Seventeen tape feeders plug against an upright plate that stands on a shelf. We want a brace in the corner between the two, so that the plate stays square when people shove feeders home or lean on it.

Datum is the corner line where the plate's front face meets the shelf. The plate is 90 mm high and 15 mm thick. It has a 6.6 mm clearance hole 50 mm above the shelf, and the shelf has one 30 mm in front of the plate. Both lie on the brace's middle plane. M6 screws come through from behind and from below, and stand 10 mm out of each face.

The nearest feeder's side is 34 mm from that plane. Allow 600 N pushing backward at the plate's top edge, all on one brace. 800 a year.

The push gives 600 N × 90 mm = 54 N m. The upper screw, 50 mm up, then pulls with 1.1 kN, and the lower one, 30 mm out, with 1.8 kN. Both are light for M6 with 10 mm of thread in aluminium.

Both screws enter the brace's edges, so the edges must be thick enough to tap. Plate of 12 mm leaves 3 mm each side of an M6 thread, and keeps 28 mm clear of the feeder. The 6061 outline is laser-cut, then tapped 12 mm deep in the two edges.

The shape is a triangle of 80 × 80 mm with blunt ends. The slope leaves solid metal around both tapped holes, which do not meet.

The part in FreeCAD (millimetres):

```python
"""Gusset."""

import math
import FreeCAD as App
import Part
from FreeCAD import Vector

GUSSET_SCREW = 30
GUSSET_T = 12
THREAD_PITCH = {3: 0.5, 4: 0.7, 5: 0.8, 6: 1, 8: 1.25, 12: 1.75, 20: 2.5, 22: 1, 25: 1.5}


def spot(axis, u, v, w):
    return Vector(*{"X": (w, u, v), "Y": (u, w, v), "Z": (u, v, w)}[axis])


def hole(shape, axis, u, v, d, a, b):
    way = spot(axis, 0, 0, math.copysign(1, b - a))
    return shape.cut(Part.makeCylinder(d / 2, abs(b - a), spot(axis, u, v, a), way))


def prism(axis, corners, a, b):
    """An outline of corners (u, v)."""
    points = [spot(axis, u, v, a) for u, v in corners]
    face = Part.Face(Part.makePolygon(points + points[:1]))
    return face.extrude(spot(axis, 0, 0, b - a))


def drilled(shape, axis, u, v, d, a, b):
    """Blind hole that ends in the point of a 118 degree drill."""
    way, point = math.copysign(1, b - a), d / 2 / math.tan(math.radians(59))
    shape = hole(shape, axis, u, v, d, a, b)
    return shape.cut(Part.makeCone(d / 2, 0, point, spot(axis, u, v, b), spot(axis, 0, 0, way)))


def tapped(shape, axis, u, v, m, a, b):
    """Blind thread, drilled three pitches deeper."""
    shape = drilled(shape, axis, u, v, m - THREAD_PITCH[m], a, b + math.copysign(3 * THREAD_PITCH[m], b - a))
    return hole(shape, axis, u, v, m, a, b)


part = prism("X", [(0, 0), (0, 80), (-15, 80), (-80, 12), (-80, 0)], -GUSSET_T / 2, GUSSET_T / 2)
part = tapped(part, "Z", 0, -GUSSET_SCREW, 6, 0, 12)
part = tapped(part, "Y", 0, 2 * GUSSET_SCREW - 10, 6, 0, -12)

result = part.removeSplitter()
Part.show(result)
```
